Two screws in the lid of a transformer's neutral bushing compress a coil spring that keeps the porcelain stack tight, and a plate between them must turn the two point loads into an even push. The axis and the top of the compressed spring are the datum: the spring is 100 mm outside and 64 mm inside; a smooth 50 mm tube runs up through the middle; the M16 screws stand 57.5 mm either side of the axis, with their tips 25 mm above the datum; and the housing round it all has a 151 mm bore, through which oil poured in at the lid must get down. The full load is 19 kN, the plate moves along the tube as the screws are turned, it lives in nitrogen over oil at up to 100 °C, and the yearly need is 60.

The screws press outside the spring's wire circle, so the plate works in bending. Across its middle the moment is 9500 × (57.5 − 26.1) = 298 N·m, where 26.1 mm is the centre of the spring's push on one half. The plate is 145 mm across, 25 mm thick and bored 50.6 mm, which gives 298 000 / (94.4 × 25² / 6) = 30 MPa even without its hub.

It is turned from C45, because each screw tip, chamfered to 13.5 mm, turns on it under 9500 / 143 mm² = 66 MPa.

The hub below is 62 mm across and 25 mm long. It centres the spring with 1 mm a side and doubles the guided length on the tube to 50 mm. With 0.6 mm of play the plate can tilt by only 0.7° if one screw is turned ahead of the other.

A 3 mm gap to the housing lets the oil run past.

The part in build123d (millimetres):

```python
"""Neutral pressure plate."""

from types import SimpleNamespace as Sizes
from build123d import *

NEUTRAL_SEAT = Sizes(d=250, bore=140, t=25, circle=210, bolts=6, m=12, start=0, recess=180)
NEUTRAL_SPRING = (100, 18, 122, 152)
NEUTRAL = Sizes(seat=NEUTRAL_SEAT, neck=130, sleeve=100, body=780, sheds=10, shed_d=230, trunk=140, tail=180, head_d=175, head=220, cap=20, spring=NEUTRAL_SPRING)
HEAD_WALL = 12
TUBE_D = 50
PRESSURE_PLATE_T = 25
PRESSURE_HUB = (62, 25)


def outline(corners, plane=Plane.XY):
    """A sketch through corners (u, v) or (u, v, radius)."""
    points, arcs = [Vector(c[:2]) for c in corners], []
    for corner, before, p, after in zip(corners, points[-1:] + points, points, points[1:] + points):
        if r := sum(corner[2:]):
            a, b = (before - p).normalized(), (after - p).normalized()
            sine, cosine = (a - b).length / 2, (a + b).length / 2
            arcs.append((p + a * (r * cosine / sine), p + (a + b).normalized() * (r / sine - r), p + b * (r * cosine / sine)))
        else:
            arcs.append((p,))
    lines = [Edge.make_line(a[-1], b[0]) for a, b in zip(arcs, arcs[1:] + arcs) if (a[-1] - b[0]).length > 1e-6]
    with BuildSketch(plane) as sketch:
        make_face(lines + [Edge.make_three_point_arc(*arc) for arc in arcs if len(arc) == 3])
    return sketch.sketch


def turned(corners, mode=Mode.ADD):
    """Revolves corners (r, z) about z."""
    revolve(outline(corners, Plane.XZ), Axis.Z, mode=mode)


def lathed(corners):
    with BuildPart() as part:
        turned(corners)
    return part.part


b = NEUTRAL

r, inside, hub = b.head_d / 2 - HEAD_WALL - 3, TUBE_D / 2 + 0.3, PRESSURE_HUB[0] / 2

result = lathed([(inside, -PRESSURE_HUB[1]), (hub, -PRESSURE_HUB[1]), (hub, 0, 0.8), (r, 0), (r, PRESSURE_PLATE_T), (inside, PRESSURE_PLATE_T)])
```
